Please design the upright member on the outside of an exoskeleton's thigh. It stands 95 mm outside the middle of the leg. Heights count down from the hip axis.

At the top it is welded to a 25 mm round sleeve whose axis is the hip axis, crossing the member square. A plate lies on its outer side and another on its inner side, with 22 mm between them. The inner one belongs to the knee, whose axis is at 430, and reaches up to 362. A 25 mm tube is welded along the member's front from 42 to 136.

A rubber bumper presses on the member's front at 372. A 28 mm round cap on the knee axis must stay clear by at least 10 mm.

Design for 1,295 N down the middle of the leg, as if this member took all of it. It is used indoors. Four a year, two in each suit.

The load passes 95 mm from the member, so bending governs: 1,295 N × 0.095 m = 123 N·m. The plates fix the width at 22 mm.

A round S355 tube with a 2 mm wall has a modulus of 577 mm³ and an area of 126 mm². That gives 213 MPa in bending and 10 MPa in compression, against 355. It is straight, so it is sawn from stock and needs no bending.

The tube starts 8 mm below the hip axis. A 25 mm round notch, 4.5 mm deep at its middle, seats it on the sleeve. Starting that low keeps the notch 19 mm wide at the tube's end, so its horns stay blunt instead of running out to thin edges that would burn away in welding.

At 390 mm long the tube ends at 398. It backs the bumper, overlaps the knee plate by 36 mm for its welds and stays 18 mm above the cap.

The part in build123d (millimetres):

```python
"""Thigh tube. z = 0 is its top end, 8 mm below the hip axis, and z runs down the leg."""

from collections import namedtuple
from build123d import *

X = Vector(1, 0, 0)
Tube = namedtuple("Tube", "d wall bend")
FRAME_TUBE = Tube(22, 2, 44)
Hinge = namedtuple("Hinge", "name pin span thread thread_length head head_height bore bush flange hub outside seat pilot", defaults=[0])  # hub, outside: across the hub and across the seat
LARGE = Hinge("Large", 16, 25, 12, 18, 24, 11, 18, 12, 24, 25, 25, 18)  # ISO 7379 shoulder screw 16 x 25, ISO 3547 bushes 16 x 18 x 12
LONG = LARGE._replace(name="Long", span=40, seat=24, pilot=10)  # ISO 7379 16 x 50: its shoulder goes on into the seat, and takes the tilt off its thread
NOTCH_SETBACK = 8  # leaves the horns of a notch blunt
THIGH_TOP, THIGH_TUBE = NOTCH_SETBACK, 390  # its top is notched to sit on the hip's seat


def rounds(*steps, mode=Mode.ADD):
    """Adds round steps (diameter, from z, to z) to the part being built, at its current locations."""
    for d, start, end in steps:
        with Locations((0, 0, (start + end) / 2)):
            Cylinder(d / 2, abs(end - start), mode=mode)


def turned(*steps, bore=0, edge=0.5):
    """A round piece with a through bore, and a lead-in chamfer on every edge of its two ends."""
    with BuildPart() as piece:
        rounds(*steps)
        if bore:
            Hole(bore / 2)
        if edge:
            ends = piece.edges().filter_by(GeomType.CIRCLE).group_by(Axis.Z)
            chamfer(ends[0] + ends[-1], edge)
    return piece.part


def straight_tube(tube, length):
    return turned((tube.d, 0, length), bore=tube.d - 2 * tube.wall, edge=0)


with BuildPart() as tube:
    add(straight_tube(FRAME_TUBE, THIGH_TUBE))
    with Locations(Plane((0, 0, -THIGH_TOP), z_dir=X)):
        Hole(LONG.outside / 2)

result = tube.part
```
